- Closes the upper rear of an electrical box, and comes off for service while the socket panel below stays in place.
- Datum: the box's centreline and lower edge.
- Box end: 164 mm wide, 158 mm high, upper corners rounded to 10.5 mm. The socket panel covers it up to 52 mm.
- Four M3 nuts in the box's rear tabs: 72 mm either side of centre, at heights 64 and 114.
- Four 3 mm light pipes show a board's lamps: all at height 76, at 47.5 mm to one side and 5, 22 and 39 mm to the other. Their heads are 5 mm across.
- Touched by students; dry room. 300 wanted yearly.

A flat plate is enough, since the box's edge and tabs already support it on three sides. It is laser cut from 1.5 mm DC01, with no bend to set up.

The outline follows the box's end, including its 10.5 mm corners, so no edge stands proud. It starts at 52.5 mm, half a millimetre above the socket panel, which lets it lift away without touching the panel or its plugs.

The screw holes are 3.4 mm for M3. The light pipes get the same 3.4 mm, which passes the 3 mm stem and stops the 5 mm head. Tumbling takes off the sharp edges before powder coating.

CAD program (CadQuery, mm):

```python
"""Box lid."""

import cadquery as cq

NEAR, FAR = -1, 1  # the sides toward -Y and +Y
SIDES = (NEAR, FAR)
CLEAR = {2.5: 2.9, 3: 3.4, 4: 4.5, 5: 5.5, 6: 6.6}
SHEET = 1.5
BOX_R = 9  # the roundest shoulder that the brake's die for this sheet takes
BOX_Y = 82
BOX_H = 158
PANEL_H, LID_GAP = 52, 0.5  # the sockets stay in the panel when the lid above it comes off
LID_SCREWS = [(s * 72, z) for s in SIDES for z in (64, 114)]
CARRIER_Z = 78
BOARD_LAMPS = {"supply": (47.5, -2), "waist sensor": (-39, -2), "shoulder sensor": (-22, -2), "forearm sensor": (-5, -2)}
PIPE_D = 3

LID_PIPES = [(y, z + CARRIER_Z) for y, z in BOARD_LAMPS.values()]
LID_Z = PANEL_H + LID_GAP

lid = (
    cq.Workplane("YZ")
    .moveTo(0, (LID_Z + BOX_H) / 2)
    .rect(2 * BOX_Y, BOX_H - LID_Z)
    .extrude(SHEET)
    .edges("|X")
    .edges(">Z")
    .fillet(BOX_R + SHEET)
    .copyWorkplane(cq.Workplane("YZ", origin=(SHEET, 0, 0)))
    .pushPoints(LID_SCREWS)
    .hole(CLEAR[3])
    .copyWorkplane(cq.Workplane("YZ", origin=(SHEET, 0, 0)))
    .pushPoints(LID_PIPES)
    .hole(CLEAR[PIPE_D])
)

result = lid
```
